- Carries the worm of a dividing head, swings it out of mesh for direct indexing, and takes up backlash. 1,500 a year.
- Distances run outward from the body's side face, in mm.
- Body: bore 32, 26.5 deep; two M5 threads opposite each other, 22 from its axis.
- Worm shaft: 14 across. In mesh its axis is 4 to one side of the bore's, level with it; the wheel is above. Teeth overlap by 2.5.
- A thrust collar on the shaft bears at −24.5.
- Hole plate: bore 20, back face at 10.5, three M4 screws 15.5 from the shaft's axis. It must sit flat.
- Two sector arms turn on the same 20 diameter, from 16.5 to 21.5. A spring clip, top at 24.5, holds them.
- Crank arm turns from 30.5 outward.
- Worst load: 800 N along the shaft, 290 N pushing the worm from the wheel.
- Oil inside, coolant outside.

One turning movement does both jobs. The sleeve that fits the body is 4 mm off the shaft's axis, so 50° of turn lowers the worm by 4 × sin 50° = 3.06 mm. The teeth overlap by 2.5, which leaves 0.56 mm between them. Turned the other way, it closes the backlash; the slots allow 4°, or 0.28 mm, to cover wear.

Two M5 screws in arc slots clamp it. The worm tries to turn it with 290 N × 4 mm = 1.2 Nm. At about 4 kN each, less the 800 N along the shaft, the screws hold 7,200 × 0.12 × 0.022 = 19 Nm. Their heads lie in channels 5.3 mm deep, so the hole plate sits flat on the 60 mm flange. But the plate then covers both heads and has no holes to reach them: each time the worm is swung out or in, or its backlash taken up, the crank, clip, sector arms and plate must first come off.

I turn it from GJL-300, which is a good bearing for a hard shaft, then mill the slots and blacken it. The bore is 51 mm long, to steady the overhung worm.

The outer boss centres plate and sector arms on the crank's axis, and has a groove for the clip.

The part in CadQuery (millimetres):

```python
"""Eccentric hub."""

from math import cos, radians, sin
import cadquery as cq

PITCH = 0.7


def polar(r, angle):
    return r * cos(radians(angle)), r * sin(radians(angle))


PLAY = 0.03
SHAFT = 14
THROW, SWING, SLEEVE_D, SLEEVE_L = 4, 50, 32, 24.5
TAKE_UP = 4
HUB_SLOT_R, HUB_SCREW_ANGLES, HUB_SLOT, HUB_CHANNEL, HUB_CHANNEL_DEEP = 22, (115, 295), 5.1, 9.5, 5.3
HUB_D, HUB_T, BOSS_D, BOSS_END, CLIP_GROOVE, CLIP_Z = 60, 10.5, 20, 26.5, 17, 24.5
PLATE_BOLTS = 15.5
CLIP_GROOVE_W = 3.15
TAP_D, TAP_DEPTH = 4, 7.5


def hub_slots(width, z, depth):
    """Two curved slots about the sleeve's axis, cut down from z."""
    slots = cq.Workplane("XY", origin=(THROW, 0, z))
    inner, outer = HUB_SLOT_R - width / 2, HUB_SLOT_R + width / 2
    for a in HUB_SCREW_ANGLES:
        start, end = a - SWING, a + TAKE_UP
        middle = (start + end) / 2
        (sx, sy), (ex, ey) = polar(HUB_SLOT_R, start), polar(HUB_SLOT_R, end)
        (sdx, sdy), (edx, edy) = polar(width / 2, start - 90), polar(width / 2, end + 90)
        slots = (
            slots.moveTo(*polar(outer, start))
            .threePointArc(polar(outer, middle), polar(outer, end))
            .threePointArc((ex + edx, ey + edy), polar(inner, end))
            .threePointArc(polar(inner, middle), polar(inner, start))
            .threePointArc((sx + sdx, sy + sdy), polar(outer, start))
            .close()
        )
    return slots.extrude(-depth)


def plate_holes(d, depth):
    return (
        cq.Workplane("XY", origin=(0, 0, HUB_T))
        .polarArray(PLATE_BOLTS, 60, 360, 3)
        .circle(d / 2)
        .extrude(-depth)
    )


boss = (
    cq.Workplane("XY")
    .circle((BOSS_D - 0.04) / 2)
    .extrude(BOSS_END)
    .faces(">Z").edges().chamfer(0.6)
)
clip_groove = (
    cq.Workplane("XY", origin=(0, 0, CLIP_Z - CLIP_GROOVE_W))
    .circle(BOSS_D)
    .circle(CLIP_GROOVE / 2)
    .extrude(CLIP_GROOVE_W)
)
sleeve = (
    cq.Workplane("XY", origin=(THROW, 0, 0))
    .circle((SLEEVE_D - PLAY) / 2)
    .extrude(-SLEEVE_L)
    .faces("<Z").edges().chamfer(0.5)
)

hub = (
    cq.Workplane("XY")
    .circle(HUB_D / 2)
    .extrude(HUB_T)
    .faces(">Z").edges().chamfer(0.3)
    .union(boss)
    .cut(clip_groove)
    .union(sleeve)
    .faces(">Z").workplane(origin=(0, 0, BOSS_END)).hole(SHAFT)
    .faces(">Z").edges(cq.selectors.RadiusNthSelector(0)).chamfer(0.3)
)

result = (
    hub.cut(hub_slots(HUB_SLOT, HUB_T, HUB_T))
    .cut(hub_slots(HUB_CHANNEL, HUB_T, HUB_CHANNEL_DEEP))
    .cut(plate_holes(TAP_D, TAP_DEPTH))
    .cut(plate_holes(TAP_D - PITCH, TAP_DEPTH + 2 * PITCH))
)
```
